The toothed inner core of a servo motor's stator is a 48 mm stack of 96 such sheets. A rotor 31 mm across turns inside it at up to 5000 rpm. Twelve finished coils, equally spaced, are pushed on from outside; each has a window 4.3 mm wide and fills the space from 16.85 to 24.45 mm from the axis. A steel ring then closes round the coils, with twelve notches 4.2 mm wide whose floors lie at 25.3 mm radius, and these take the 3.8 N m peak torque. The bore must stay round through all this. Some 1.92 million sheets are needed yearly.

To let the coils slide on, each tooth is a straight bar 4.2 mm wide, with no flare at its outer end. It reaches 25.315 mm, a press of 0.015 mm in its notch.

At the bore the twelve teeth stay joined in one piece, which keeps it round. The joining bridges would short flux from tooth to tooth, so they are thin enough to saturate: 0.26 mm in the middle, 6% of a tooth's width. That is less than the 0.5 mm sheet and can't be punched cleanly. The sheet is therefore stamped with a smaller bore, and the bonded stack is ground out to 32 mm, which thins the bridges and gives a true 0.5 mm gap to the rotor.

Shoes stand 1 mm out on each side of the tooth to gather flux. They end at 16.8 mm radius, 0.05 mm short of the coil. The steel is M400-50A with bonding varnish.

CAD program (CadQuery, mm):

```python
"""Star lamination."""

import math
import cadquery as cq

PRESS = 0.03
SHEET = 0.5
TEETH = 12
STATOR_BORE, TOOTH_W, BRIDGE, BRIDGE_ANGLE = 32, 4.2, 0.3, 8  # the bridges between the teeth are thin, so that they saturate and short little flux
SHOE_R = 16.8
SHOE_LIP = 1
TOOTH_R = 25.3


def polar(radius, angle):
    return radius * math.cos(math.radians(angle)), radius * math.sin(math.radians(angle))


def turned(points, angle):
    c, s = polar(1, angle)
    return [(x * c - y * s, x * s + y * c) for x, y in points]


def around(points, count):
    return [p for k in range(count) for p in turned(points, 360 * k / count)]


def star_corners():
    flank = [polar(STATOR_BORE / 2 + BRIDGE, (BRIDGE_ANGLE - 360 / TEETH) / 2), (SHOE_R, -TOOTH_W / 2 - SHOE_LIP), (SHOE_R, -TOOTH_W / 2), (TOOTH_R + PRESS / 2, -TOOTH_W / 2)]
    return around([*flank, *[(x, -y) for x, y in reversed(flank)]], TEETH)


star = (
    cq.Workplane("XY")
    .circle(STATOR_BORE / 2)
    .polyline(star_corners())
    .close()
    .extrude(SHEET)
)

result = star
```
